The job here is the visible half of a small tank's drive sprocket. It should look like a real tank's from the side. It also drives the outer edge of the track.

Depths are from the track's outer edge, inward. The track has 20 pitches of 7.8 mm a turn, pins on a 24.9 mm radius, and round lugs of 1.7 mm radius to push on. Its web starts 3.4 mm deep. Guide horns pass from 4.9 mm deep, down to a 17.6 mm radius. Stand out no more than 1 mm.

The inner half has a 17 mm sleeve starting 7 mm deep. Its socket is 14.16 mm at the mouth and 13.56 mm near the floor, which is 17.5 mm deep. Four slots, 1.16 mm wide and 90° apart, run from the sleeve's mouth to 10 mm deep, each in line with one of the inner half's own 20 teeth, and fix the phase. A 6 mm metal pilot ends 15.5 mm deep; a 9 mm washer and an M3 socket screw go on it from outside. Stalled pull is 10 N. 6,000 a year.

Appearance and drive share one ABS moulding. The cavity forms ten windows and shuts on the core along the spokes' backs, so the openings need no slides.

The ring of 20 teeth lies 0.8 to 2.8 mm deep, 0.6 mm short of the track's web, and the teeth thin to 1 mm at the tip. Behind the ring, the rim and spokes slope inward to let the guide horns pass.

The hub's recess runs down to 15.5 mm and is over 10 mm wide, enough for the washer and a hexagon key. Round it, a plug 10.5 mm long presses into the inner half on two lands of 14.2 and 13.6 mm. The smaller one enters freely, so the press begins only near the end of the stroke. Four 1.2 mm keys wedge in the slots and carry the torque. The hole in the floor is 6.1 mm, so the washer bears on the pilot. Twenty imitation bolt heads on a raised band finish the rim.

The part in CadQuery (millimetres):

```python
"""Outer sprocket. z = 0 on the track's outer edge, and +Z points outward, so depths are negative."""

import math
import cadquery as cq

DRAFT = 1
WALL, LEAD, SLIP = 1.5, 0.3, 0.1  # wall, lead-in chamfer, play of a slip fit
GRIP_L, SEAT_STEP = 2.8, 0.3  # a spigot grips on two lands, of which the one at its tip is a step smaller
TEETH = 20
ROOT_R, TIP_R, TOOTH_ROOT_W, TOOTH_TIP_R, TOOTH_T = 23.1, 27.3, 5, 0.9, 2
TOOTH_TAPER_R, TOOTH_TAPER = 24, 0.5  # from that radius to its tip each side of a tooth falls in by so much
RING_FACE, BAND_R, BAND_H = -0.8, (20.7, 22.9), 0.5
RING_BOLT_D, RING_BOLT_H = 1.3, 0.7
SPOKES, SPOKE_W, SPOKE_CROWN, WINDOW_R, WINDOW_CORNER, SPOKE_EDGE_R = 10, 2, 0.8, 18, 1.2, 0.5
RIM_BACK = -4.5
BOSS_R, BOSS_FACE, BOSS_BACK, RECESS_R = 11.2, -5, -10, 5.5
SPOKE_BACK = ((BOSS_R + 0.5, BOSS_BACK), (WINDOW_R - 1, RIM_BACK))  # clears the guide horns
RECESS_FLOOR, RECESS_FLOOR_T = -15.5, 2
PLUG_R, PLUG_TOP, PLUG_END = 7.1, BOSS_FACE - 2, RECESS_FLOOR - RECESS_FLOOR_T
KEYS, KEY_W = 4, 1.2  # wedged in their slots without play, and five teeth apart, so the two rings are in phase every way round
PILOT_D = 6


def lean(height):
    """How far a drafted wall moves over that height."""
    return abs(height) * math.tan(math.radians(DRAFT))


def section(*corners):
    """Half section of a round piece from its corners (r, z), or (r, z, fillet radius)."""
    half = cq.Sketch().polygon([c[:2] for c in (*corners, corners[0])])
    for r, z, radius in (c for c in corners if len(c) == 3):
        half = half.reset().vertices(cq.selectors.NearestToPointSelector((r, z, 0))).fillet(radius)
    return cq.Workplane("XZ").placeSketch(half.reset())


def spigot(r, top, end):
    """Corners of a spigot from its root down to its end: a land, a relief and a smaller land. The lands have half the draft, as have the socket's."""
    tip, relief, fall = r - SEAT_STEP, top - end - 2 * GRIP_L, lean(GRIP_L) / 2
    return [(r, top), (r - fall, top - GRIP_L), (tip + lean(relief), top - GRIP_L - LEAD), (tip, end + GRIP_L), (tip - fall + lean(LEAD) / 2, end + LEAD), (tip - LEAD, end)]


def toothed_ring(face):
    """Twenty teeth with tapered sides, one of them on the X axis, under that height."""
    back = face - TOOTH_T
    tip_x = TIP_R - TOOTH_TIP_R + TOOTH_TIP_R * math.cos(math.radians(68))
    tip_y = TOOTH_TIP_R * math.sin(math.radians(68))
    tooth = (
        cq.Workplane()
        .moveTo(tip_x, -tip_y)
        .threePointArc((TIP_R, 0), (tip_x, tip_y))
        .lineTo(ROOT_R - 1, TOOTH_ROOT_W / 2 + 0.2)
        .lineTo(ROOT_R - 1, -TOOTH_ROOT_W / 2 - 0.2)
        .close()
        .val()
    )
    outline = (
        cq.Sketch()
        .circle(ROOT_R)
        .parray(0, 0, 360, TEETH)
        .face(tooth)
        .reset()
        .clean()
        .vertices()
        .filter(lambda v: abs(math.hypot(v.X, v.Y) - ROOT_R) < 0.01)
        .fillet(1.2)
        .reset()
    )
    beyond = 2 * TIP_R - TOOTH_TAPER_R
    sides = section(
        (BAND_R[0], face), (TOOTH_TAPER_R, face), (beyond, face - 2 * TOOTH_TAPER), (TOOTH_TAPER_R, back), (BAND_R[0], back)
    ).revolve(360, (0, 0, 0), (0, 1, 0))
    return cq.Workplane(origin=(0, 0, back)).placeSketch(outline).extrude(TOOTH_T).intersect(sides)


def both_flanks(*flank):
    """The corners of a key's or a slot's section from those of one flank, bottom first."""
    return [*flank, *((-x, z) for x, z in flank[::-1])]


def sprocket_window(inset):
    """Outline of the window on the X axis, drawn in by that much all round. It runs on inward between its two spokes to where they meet."""
    half = math.pi / SPOKES
    reach, gap = WINDOW_R + 0.1 - inset, SPOKE_W / 2 - 0.1 + inset
    angle = half - math.asin(gap / reach)
    x, y = reach * math.cos(angle), reach * math.sin(angle)
    outline = (
        cq.Workplane()
        .moveTo(gap / math.sin(half), 0)
        .lineTo(x, -y)
        .threePointArc((reach, 0), (x, y))
        .close()
        .val()
    )
    return cq.Sketch().face(outline).vertices(">X").fillet(WINDOW_CORNER - inset).reset()


def on_spoke_edge(edge):
    """Whether an edge of the dish runs round a window, and is not the dish's seam along the spoke on the X axis."""
    middle = edge.positionAt(0.5)
    return BOSS_R + LEAD < math.hypot(middle.x, middle.y) < WINDOW_R + LEAD and abs(middle.y) > LEAD


ring_back, under, hole = RING_FACE - TOOTH_T, BOSS_FACE - WALL, (PILOT_D + SLIP) / 2
crown = ((BOSS_R + WINDOW_R) / 2, (BOSS_FACE + RING_FACE) / 2 + SPOKE_CROWN / 2)
recess = RECESS_R - lean(RECESS_FLOOR)

# Rim, sloped at the back to lead the guide horns past, and the dish that the rounded spokes are left of
sprocket = (
    cq.Workplane("XZ")
    .moveTo(BOSS_R - 1, BOSS_FACE - 1.6)
    .threePointArc(crown, (WINDOW_R + 0.9, RING_FACE))
    .polyline(
        [
            (BAND_R[0], RING_FACE), (BAND_R[0], RING_FACE + BAND_H), (BAND_R[1], RING_FACE + BAND_H), (BAND_R[1], ring_back),
            (WINDOW_R + WALL + 0.5, ring_back), (WINDOW_R + WALL / 2, RIM_BACK), *SPOKE_BACK[::-1], (BOSS_R - 1, BOSS_BACK),
        ],
        includeCurrent=True,
    )
    .close()
    .revolve(360, (0, 0, 0), (0, 1, 0))
)
window_end = BOSS_BACK - 1
window = (
    cq.Workplane()
    .placeSketch(sprocket_window(0), sprocket_window(lean(window_end)).moved(cq.Location((0, 0, window_end))))
    .loft(ruled=True)
)
for k in range(SPOKES):
    sprocket = sprocket.cut(window.rotate((0, 0, 0), (0, 0, 1), 360 * (k + 0.5) / SPOKES))
sprocket = sprocket.faces("%TORUS").edges().filter(on_spoke_edge).fillet(SPOKE_EDGE_R)
sprocket = sprocket.rotate((0, 0, 0), (0, 0, 1), -180 / TEETH)

# Boss and plug, toothed ring, bolt heads
boss = section(
    (RECESS_R, BOSS_FACE, 0.4), (BOSS_R - 0.1, BOSS_FACE, 0.3), (BOSS_R, BOSS_BACK), (BOSS_R - WALL + lean(BOSS_BACK - under), BOSS_BACK), (BOSS_R - WALL, under),
    (PLUG_R + LEAD, under), *spigot(PLUG_R, PLUG_TOP, PLUG_END), (hole + LEAD, PLUG_END), (hole, PLUG_END + LEAD), (hole, RECESS_FLOOR),
    (recess, RECESS_FLOOR, 0.5),
).revolve(360, (0, 0, 0), (0, 1, 0))
bolts = (
    cq.Workplane(origin=(0, 0, RING_FACE + BAND_H))
    .polarArray(sum(BAND_R) / 2, 0, 360, TEETH)
    .circle(RING_BOLT_D / 2)
    .extrude(RING_BOLT_H)
)
sprocket = sprocket.union(boss).union(toothed_ring(RING_FACE)).union(bolts)
sprocket = sprocket.edges(">Z").fillet(0.4 * RING_BOLT_D)

# Keys, from the plug to the boss's wall
key = (
    cq.Workplane("YZ", origin=(PLUG_R - SEAT_STEP, 0, 0))
    .polyline(both_flanks((KEY_W / 2 - lean(GRIP_L), PLUG_TOP - GRIP_L), (KEY_W / 2 + lean(under - PLUG_TOP), under)))
    .close()
    .extrude(BOSS_R - WALL - PLUG_R + 2 * SEAT_STEP)
    .edges("|X and <Z")
    .chamfer(LEAD)
)
for k in range(KEYS):
    sprocket = sprocket.union(key.rotate((0, 0, 0), (0, 0, 1), 360 * k / KEYS))

result = sprocket
```
